A copper fuse clip loses grip as it warms, so a separate spring must keep pressing its two jaws on the blade, with roughly 45 N each. Take the underside of the clip's floor as datum: the floor is 14 mm wide, outer bends of 3.6 mm radius bring the clip to 21.2 mm, and the jaws then lean inward by 20.5 degrees. Behind each crown, 21.5 mm up, is a hollow of 5 mm radius; the two hollows are 9 mm apart, and each moves out 0.5 mm when a blade enters. Below the floor the spring sits between two plastic walls 10.4 mm apart, and the housing leaves 24 mm across the jaws. It works in warm cabinet air for decades; 300,000 a year are required.

The spring carries no useful current, so it can be steel. Stainless 301 strip keeps its force at temperatures where copper creeps, and it needs no plating. It is cut from slit strip and bent on a multi-slide.

One U of 0.8 x 10 mm strip serves both jaws. 45 N acting 22 mm above its floor bends it with 990 N·mm, or about 930 MPa, so the strip must be rolled full hard, to a tensile strength of at least 1,300 MPa. The 10 mm width fits between the plastic walls, which trap it lengthwise without a fastener. Its bottom bends have a 3.7 mm inside radius to pass round the clip's own bends, and the whole is 23 mm wide in the 24 mm space.

The legs follow the jaws inward, then turn out again by 57 degrees. The curve this makes, 4.5 mm in radius, rests in the 5 mm hollow behind the crown, so the force acts where the blade is gripped. Each leg is formed about 11 degrees further in than it sits, to give the preload. The 45 N remains to be measured.

The part in CadQuery (millimetres):

```python
"""Contact spring, drawn as it sits on the clip; it is formed with each leg about 11 degrees further in.

Z = 0 is the underside of the spring; the underside of the clip's floor is at Z = 0.8.
"""

import math

import cadquery as cq

JAW_FOOT = 7
SPRING_T = 0.8
SPRING_R = 3.7
SPRING_W = 10
SPRING_LEGS = [(JAW_FOOT, 111.3), (16, -57), (1.5, 0)]


def strip(legs, t, r):
    """Sketches the section of a bent strip, whose underside starts at the origin; a leg's third number is its own bend radius."""
    x, y, way = 0, 0, 0
    stations = [(x, y, way)]
    for length, angle, *own in legs:
        x += length * math.cos(way)
        y += length * math.sin(way)
        stations.append((x, y, way))
        if angle:
            radius = math.copysign((own[0] if own else r) + (t if angle > 0 else 0), angle)
            cx, cy = x - radius * math.sin(way), y + radius * math.cos(way)
            for turn in (way + math.radians(angle) / 2, way + math.radians(angle)):
                stations.append((cx + radius * math.sin(turn), cy - radius * math.cos(turn), turn))
            x, y, way = stations[-1]

    under = [(x, y) for x, y, way in stations]
    over = [(x - t * math.sin(way), y + t * math.cos(way)) for x, y, way in stations]

    # Out along the underside and back along the top: a line, then a bend, up to the last line
    section = cq.Workplane("XZ").moveTo(0, t)
    for side in (under, over[::-1]):
        section = section.lineTo(*side[0])
        for i in range(1, len(side) - 1, 3):
            section = section.lineTo(*side[i]).threePointArc(side[i + 1], side[i + 2])
        section = section.lineTo(*side[-1])
    return section.close()


spring = (
    strip(SPRING_LEGS, SPRING_T, SPRING_R)
    .extrude(SPRING_W / 2, both=True)
    .mirror("YZ", union=True)
)

result = spring
```
